- Job: keeps two plastic hubs apart on a common axle in a robot's head, while a tie rod pulls them together.
- The hubs' end faces are 10 mm apart and square to the axle.
- Each end face is a ring from 25 to 29 mm across, broken by twelve notches, each 3.8 mm wide.
- The axle is a 20 mm profile, which passes through and carries all the torque.
- A fixed ring with a 30.2 mm bore surrounds the middle of the place, and the fixed 30 mm bores in which the hubs run reach 2.5 mm over each end; this part turns inside them.
- Compression 920 N, constant.
- Dry indoor use, 500 a year.

This is a spacer in pure compression, so a 10 mm length sawn off drawn tube does it, tumbled to take off the burrs. Aluminium doesn't creep under the constant 920 N as a plastic ring would.

The tube is 28 mm outside with a 2 mm wall. Set in the middle, it clears the fixed ring by 1.1 mm, the hubs' running bores by 1 mm and the axle by 2 mm a side. Only the clamping holds it there, so it must be centred at assembly. In the tube the stress is 920 / 163 mm² = 5.6 MPa. The hubs are the weaker side: between their notches about 56 mm² of face remains in contact, which gives 16 MPa. The ends stay plain, because the axle carries the torque.

The model, in build123d:

```python
"""Axle sleeve."""

import functools
from build123d import *

STACK = 55  # from one housing to the next on an axle
BEARING_W = 5
WALL = 2
HUB_END = 22.5
AXLE_SLEEVE = 28
FOOT_L = 10
FOOT_FLOOR = 2
SPACER_D = 18
SLEEVES = {"Axle sleeve": (AXLE_SLEEVE, WALL, STACK - 2 * HUB_END), "Bearing spacer": (SPACER_D, 1.5, FOOT_L - FOOT_FLOOR - BEARING_W)}  # tube, wall, length
ON = (Align.CENTER, Align.CENTER, Align.MIN)


@functools.cache
def make_sleeve(name):
    outside, wall, length = SLEEVES[name]
    with BuildPart() as sleeve:
        Cylinder(outside / 2, length, align=ON)
        Hole(outside / 2 - wall)
    return sleeve.part


result = make_sleeve('Axle sleeve')
```
